- Carries gear and propeller of a quadcopter rotor that turns anticlockwise, seen from above, at up to 5,100 rpm.
- Heights are from the pod's parting plane, z 0.
- Bearings: 3 mm bore, 2.5 mm high, lower faces at z -3.5 and 13.4; their inner rings are 3.8 mm across at the face.
- Below the lower bearing: a 0.3 mm shim and a DIN 6799 clip, size 2.3, with 0.3 mm end float. The pod's floor is at z -7.
- Gear: 4 mm bore from z 16.8 to 35, put on from above; it must not slip.
- Propeller nut: a brass M3 insert 6 mm long, tightened down to z 37.5. Acceleration must not loosen it.
- Loads: 43 mN m, 3 N of lift, and blades that strike furniture.
- 100,000 a year.

Blade strikes try to bend the shaft, and the clip and thread must not wear, so I want hard steel that does not rust: stainless 420, turned from bar and hardened.

The 3 mm journal runs through both bearings. A groove from z -4.1 to -4.75 takes the clip, which carries the lift through the shim to the lower bearing. Above the upper bearing is a 5 mm flange with a heel 3.8 mm across, so it touches only the inner ring. The gear seats on the flange's top at z 16.8.

Above that the stem is 3.97 mm, so the gear slides on freely until it meets a knurl of 4.08 mm, 8.2 mm long, that holds it against turning.

The stem ends in a shoulder at z 37.5. The insert tightens on this steel, so no plastic carries the preload. On an anticlockwise rotor a nut that lags behind turns clockwise, so a right-hand M3 thread tightens itself.

The part in CadQuery (millimetres):

```python
"""Right-hand shaft. From the foot up: a groove for the clip, the journal (g6), a flange, the knurled stem for the gear,
a shoulder that the spinner's insert is tightened on, and a right-hand M3 thread."""

import cadquery as cq

END_FLOAT = 0.3
BEARING_H = 2.5
BEARING_Z = (-3.5, 13.4)
TUBE_TOP = BEARING_Z[1] + BEARING_H
SHIM_H = 0.3
GEAR_WEB = 1.3
GEAR_CAP_Z = 18.1
SHAFT_D, SHAFT_FOOT, FOOT_LEAD = 3, -6, 0.3
FLANGE_D, FLANGE_HEEL_D, FLANGE_Z = 5, 3.8, (TUBE_TOP + 0.3, GEAR_CAP_Z - GEAR_WEB)  # its heel bears on the inner ring alone
STEM_D, STEM_PLAY, STEM_LEAD, KNURL_TOP, KNURL_GRIP = 4, 0.03, 0.15, 25, 0.08
THREAD_L = 5.5
THREAD_LEAD = 0.4
THREAD_RELIEF = 1
GROOVE_D = 2.3
GROOVE_W = 0.65
GROOVE_TOP = BEARING_Z[0] - END_FLOAT - SHIM_H
HUB_H = 10
HUB_Z = 27.5
SHOULDER_Z = HUB_Z + HUB_H  # of the rotor shaft, level with the hub's top


def turned(*profile):
    """A body of revolution about z, from its (radius, z) corners."""
    return cq.Workplane("XZ").polyline(profile).close().revolve(360, (0, 0), (0, 1))


r, stem, knurl, waist = SHAFT_D / 2, (STEM_D - STEM_PLAY) / 2, (STEM_D + KNURL_GRIP) / 2, GROOVE_D / 2
groove, thread, top = GROOVE_TOP - GROOVE_W, SHOULDER_Z + THREAD_RELIEF, SHOULDER_Z + THREAD_L
shaft = turned(
    (0, SHAFT_FOOT), (r - FOOT_LEAD, SHAFT_FOOT), (r, SHAFT_FOOT + FOOT_LEAD),
    (r, groove), (waist, groove), (waist, GROOVE_TOP), (r, GROOVE_TOP),
    (r, TUBE_TOP), (FLANGE_HEEL_D / 2, TUBE_TOP), (FLANGE_D / 2, FLANGE_Z[0]), (FLANGE_D / 2, FLANGE_Z[1]),
    (knurl, FLANGE_Z[1]), (knurl, KNURL_TOP), (stem, KNURL_TOP + FOOT_LEAD),
    (stem, SHOULDER_Z - STEM_LEAD), (stem - STEM_LEAD, SHOULDER_Z), (waist, SHOULDER_Z), (waist, thread),
    (r, thread), (r, top - THREAD_LEAD), (r - THREAD_LEAD, top), (0, top),
)

result = shaft
```
